- Carries a satellite antenna on top of a drone's mast.
- Mast: round aluminium rod, 6 mm across. Its top 9 mm are free for this part.
- Antenna: a plastic puck, 52 mm across, 12 mm high, 40 g, with a flat underside and no screw holes. Its cable leaves at the rim.
- The puck must sit square to the mast, and nothing should stick out beyond its rim.
- Loads: vibration from the rotors, and now and then a 20 N knock from a hand or a branch.
- Outdoors, in spray mist, and hosed down.
- 200 a year.

The antenna offers only a flat underside, so it is held by double-sided tape, and the tape needs area. A 42 mm disc gives about 1,350 mm² and stays 5 mm inside the puck's rim all round, out of sight and clear of the cable.

The mast goes into a 6.1 mm hole and is bonded over its 9 mm, a glue area of about 170 mm². The part is 10 mm high, so the rod ends 1 mm below the top and can't lift the tape.

Underneath, a slim neck 10 to 12 mm across opens into the disc. The disc is 5 mm thick at the neck, where a knock bends it most, and thins to 2.5 mm at the rim.

Every surface is round about one axis. It is turned from 6061 bar; hole and top face can be cut in one clamping, which keeps the puck square to the mast. Anodising protects it from the spray.

The part in FreeCAD (millimetres):

```python
"""Antenna dish."""

import FreeCAD as App
import Part
from FreeCAD import Vector

MAST_HOLE = 6.1
DISH_D = 42
DISH_H = 10

DISH = [(5, 0), (6, DISH_H - 5), (DISH_D / 2, DISH_H - 2.5), (DISH_D / 2, DISH_H)]
profile = [(MAST_HOLE / 2, 0), *DISH, (MAST_HOLE / 2, DISH_H)]

points = [Vector(r, 0, z) for r, z in profile]
face = Part.Face(Part.makePolygon(points + points[:1]))

result = face.revolve(Vector(0, 0, 0), Vector(0, 0, 1), 360)
Part.show(result)
```
